Two of these line a machine vise up with the T-slot of a milling table, so that it can be taken off and put back square.

- Table slot: 18 mm wide, to ISO 299.
- Seat in the vise's underside: a keyway 18 mm wide and 5 mm deep, with milled corners of 7 mm radius at its inner end; the outer end runs out into the slot for the table bolt. An M6 thread in its floor, 13.5 mm deep, is 21 mm from the inner end.
- The key should reach 5 to 8 mm into the table's slot.
- Screw: ISO 4762 M6x16, head 10 mm across and 6 high. It must not stand out below the key.
- Side load: up to 3 kN on one key if the table bolts slip.
- Coolant and chips; fitted and removed by the user.
- 3,000 a year.

Both slots are 18 mm wide, so one plain block fits both. I mill it from C45 flat bar, grind the flanks to 17.98 mm and blacken it against coolant.

At 11 mm high it fills the 5 mm keyway and stands 6 mm into the table. It is 24 mm long. A 3 kN side load on the 6 mm that stands out, less its chamfer, gives 3,000/(24 × 5.5) = 23 MPa, which is low for this steel.

The screw goes through the middle. Its counterbore is 6.5 mm deep, which sinks the 6 mm head by 0.5 mm and leaves 4.5 mm of steel under it. The M6x16 then has 11.5 mm in the thread. A 0.5 mm chamfer round the lower face helps the key find the table's slot.

The model, in FreeCAD:

```python
"""Table key. z = 0 seats in the keyway; +z points at the table."""

import FreeCAD as App
import Part
from FreeCAD import Vector

KEY_W = 18
KEY_L = 24
KEY_H = 11
KEY_PLAY = 0.02
KEY_SEAT = 4.5
KEY_HOLE = 6.6
KEY_BORE = 11
EDGE = 0.5


def level(edges, z):
    """The edges that lie flat at height z."""
    return [e for e in edges if all(abs(v.Z - z) < 0.01 for v in e.Vertexes)]


width = KEY_W - KEY_PLAY
part = Part.makeBox(KEY_L, width, KEY_H, Vector(-KEY_L / 2, -width / 2, 0))
part = part.makeChamfer(EDGE, level(part.Edges, KEY_H))

hole = Part.makeCylinder(KEY_HOLE / 2, KEY_H + 2, Vector(0, 0, -1))
bore = Part.makeCylinder(KEY_BORE / 2, KEY_H - KEY_SEAT + 1, Vector(0, 0, KEY_SEAT))
part = part.cut(hole).cut(bore)

result = part
Part.show(result)
```
